This part closes the grease room of a strain wave reducer in a robot's wrist and carries the reducer's input shaft. Measured outward from the reducer's front face, which is 79 mm across, there is a 48 mm recess 3.5 deep and six M4 screws on a 71 circle; the 8 mm shaft runs in two 16 × 5 ball bearings, from −3 to 2 and from 10 to 15, with a 10 × 14 × 3 shaft seal between them, on a 10 mm collar of the shaft. A belt pulls with up to 100 N at 22.5 mm, on a pulley that starts at 16, and grease must be filled and vented here through M6 plugs; the need is 200 a year.

One piece should hold both bearings, so that shaft and reducer stay in line. I turn it from 6061, from both ends, and then drill the screw holes.

A pilot of 48 mm, 3 long, centres it in the recess, and a flange of 79 × 5 takes the six M4 screws in 4.5 mm holes. A nose of 26 mm carries the outer bearing out to 15, which leaves the pulley 1 mm. The bearings' centres are then 13 mm apart, with the belt 10 mm beyond the outer one, so 100 N on the belt loads that one with 100 × 23 / 13 = 177 N. A shorter nose would raise this.

Inside, each end has a 16 mm seat, 5 deep. A shoulder of 12 mm bore stands between, with a 14 mm seat for the seal behind the inner bearing, so the grease stays on the reducer's side. Two M6 threads on a 38 circle pass right through the flange into the grease room, one to fill and one to vent.

The model, in CadQuery:

```python
"""Bend cap. Closes the axis 5 reducer and carries its input shaft. z = 0 is the pilot's inner end, 3 mm inside the reducer's front face, and z points outward."""

import cadquery as cq

LEAD_IN = 0.5
CLEARANCE = {3: 3.4, 4: 4.5, 5: 5.5, 6: 6.6, 8: 9, 10: 11, 16: 18}

CROSS_SEAL_D, CROSS_SEAL_W = 14, 3
B688_D, B688_W = 16, 5
SMALL_PLUG = (6, 8)
BEND_SEAT_Y = -62
BEND_FLANGE_D = 79
BEND_FLANGE_T = 8
BEND_PCD = 71
SHAFT_BEARINGS = (67, 80)
CAP_T = 5

CARTRIDGE_L, CARTRIDGE_WAIST = SHAFT_BEARINGS[1] + B688_W - SHAFT_BEARINGS[0], 12
CROSS_SEAL_FLOOR = B688_W + CROSS_SEAL_W + 1
CAP_SEAT = -BEND_SEAT_Y + BEND_FLANGE_T - SHAFT_BEARINGS[0]
CAP_PILOT_D, CAP_NOSE_D = 48, 26


def bearing_bores():
    """The corners of two 688 seats, one from each end, with the seat of the shaft seal and a shoulder between them."""
    r, waist, seal, w, top = B688_D / 2, CARTRIDGE_WAIST / 2, CROSS_SEAL_D / 2, B688_W, CARTRIDGE_L
    return [
        (r + LEAD_IN, top),
        (r, top - LEAD_IN),
        (r, top - w),
        (waist, top - w),
        (waist, CROSS_SEAL_FLOOR),
        (seal, CROSS_SEAL_FLOOR),
        (seal, w + 0.3),
        (seal + 0.3, w),
        (r, w),
        (r, LEAD_IN),
        (r + LEAD_IN, 0),
    ]


pilot, r, nose = CAP_PILOT_D / 2 - 0.02, BEND_FLANGE_D / 2, CAP_NOSE_D / 2
cap = (
    cq.Workplane("XZ")
    .polyline([
        (pilot - LEAD_IN, 0),
        (pilot, LEAD_IN),
        (pilot, CAP_SEAT),
        (r, CAP_SEAT),
        (r, CAP_SEAT + CAP_T),
        (nose, CAP_SEAT + CAP_T),
        (nose, CARTRIDGE_L),
        *bearing_bores(),
    ])
    .close()
    .revolve(360, (0, 0, 0), (0, 1, 0))
)

# Flange screws and grease holes, from the flange's outer face
flange_face = cq.Workplane("XY", origin=(0, 0, CAP_SEAT + CAP_T))
cap = cap.copyWorkplane(flange_face).polarArray(BEND_PCD / 2, 0, 360, 6).hole(CLEARANCE[4], CAP_T + 1)
cap = cap.copyWorkplane(flange_face).polarArray(38 / 2, 90, 360, 2).hole(SMALL_PLUG[0], CAP_SEAT + CAP_T + 2)

result = cap
```
